We need the front half of the lowest course of a tapered, 20-sided mast shaft. It also has to let in the frame of the switchgear door. Heights are from the foundation, and 0° is the middle of the front flat.

- It stands on a flange at 40 mm, where the shaft is 700 mm across flats. At 7,900 mm it meets the next course, 613 mm across flats.
- The rear half joins it at 108° and 288°.
- The door frame is 420 mm wide and 980 mm high outside, with corners of radius 175. Its centre is at 0°, 1,035 mm up.
- Two stiffeners, 15 mm thick, are welded inside at 54° to each side.

A gust bends the foot with 517 kN m. The shaft stands outdoors for its whole life. Our brake folds up to 8 m. Quantity: 60 a year.

At 7,860 mm the course just fits the 8 m brake, so each half is one piece of S355 plate with ten folds. Both long edges lie in the middle of a flat. The seams then join flat plate to flat plate, clear of the bends.

The wall is 8 mm. At the foot the section modulus is π × 692² × 8 / 4 = 3.0 million mm³, and 517 kN m gives 172 MPa. A 5 mm wall would see 273 MPa before the opening adds its own peak, which leaves too little.

The opening takes about a fifth of the ring. It follows the frame's outline with 0.1 mm to spare on each side, corners of radius 175 mm included. The stress peaks at those corners, and is to be tested there. It crosses four folds, so it is cut after folding; cut in the flat, it would distort at the brake. Neither this cut nor the frame keeps to 0.1 mm, so the opening is ground to the frame at fit-up, for a root gap of 1 mm. The shell is galvanised after the section is welded.

CAD program (CadQuery, mm):

```python
"""Hatch shell. z = 0 is its lower end, 40 mm above the foundation; x points to the middle of the front flat."""

from math import cos, radians, sin
import cadquery as cq

FACETS = 20
FACET = 360 / FACETS
FOOT_WIDTH, TAPER = 700, 0.011  # across flats
WALLS = (8, 5, 4)
FOLD_R = 100
SEAM = FACET  # a course's two seams lie one facet past 90 and 270 degrees
BASE_T = 40
BUTTS = (7900, 15260, 24890)  # a section is two courses, since the brake is 8 m long
HATCH_PLAY = 0.2
HATCH_Z = 1035
HATCH_W, HATCH_H = 420, 980
HATCH_T = 15
HATCH_R = 160


def apothem(z):
    """From the shaft's axis to the outside of a facet."""
    return (FOOT_WIDTH - TAPER * z) / 2


def polar(radius, angle):
    return radius * cos(radians(angle)), radius * sin(radians(angle))


def half_polygon(outside, wall, height):
    start, end = SEAM - 90, SEAM + 90
    folds = [start + (i + 0.5) * FACET for i in range(FACETS // 2)]
    fold_centre = (outside - wall - FOLD_R) / cos(radians(FACET / 2))

    def on_fold(radius, fold, angle):
        x, y = polar(fold_centre, fold)
        dx, dy = polar(radius, angle)
        return x + dx, y + dy

    section = cq.Workplane("XY", origin=(0, 0, height)).moveTo(*polar(outside, start))
    for fold in folds:
        section = section.lineTo(*on_fold(FOLD_R + wall, fold, fold - FACET / 2)).threePointArc(
            on_fold(FOLD_R + wall, fold, fold), on_fold(FOLD_R + wall, fold, fold + FACET / 2)
        )
    section = section.lineTo(*polar(outside, end)).lineTo(*polar(outside - wall, end))
    for fold in reversed(folds):
        section = section.lineTo(*on_fold(FOLD_R, fold, fold + FACET / 2)).threePointArc(
            on_fold(FOLD_R, fold, fold), on_fold(FOLD_R, fold, fold - FACET / 2)
        )
    return section.lineTo(*polar(outside - wall, start)).close().val()


def half_tube(low, high, wall):
    """Between two heights of a section."""
    wires = [half_polygon(apothem(z), wall, z - low) for z in (low, high)]
    return cq.Workplane(obj=cq.Solid.makeLoft(wires, True))


hatch = (
    cq.Workplane("XY")
    .box(FOOT_WIDTH, HATCH_W + HATCH_PLAY, HATCH_H + HATCH_PLAY, centered=(False, True, True))
    .edges("|X")
    .fillet(HATCH_R + HATCH_T)
    .translate((0, 0, HATCH_Z - BASE_T))
)

result = half_tube(BASE_T, BUTTS[0], WALLS[0]).cut(hatch)
```
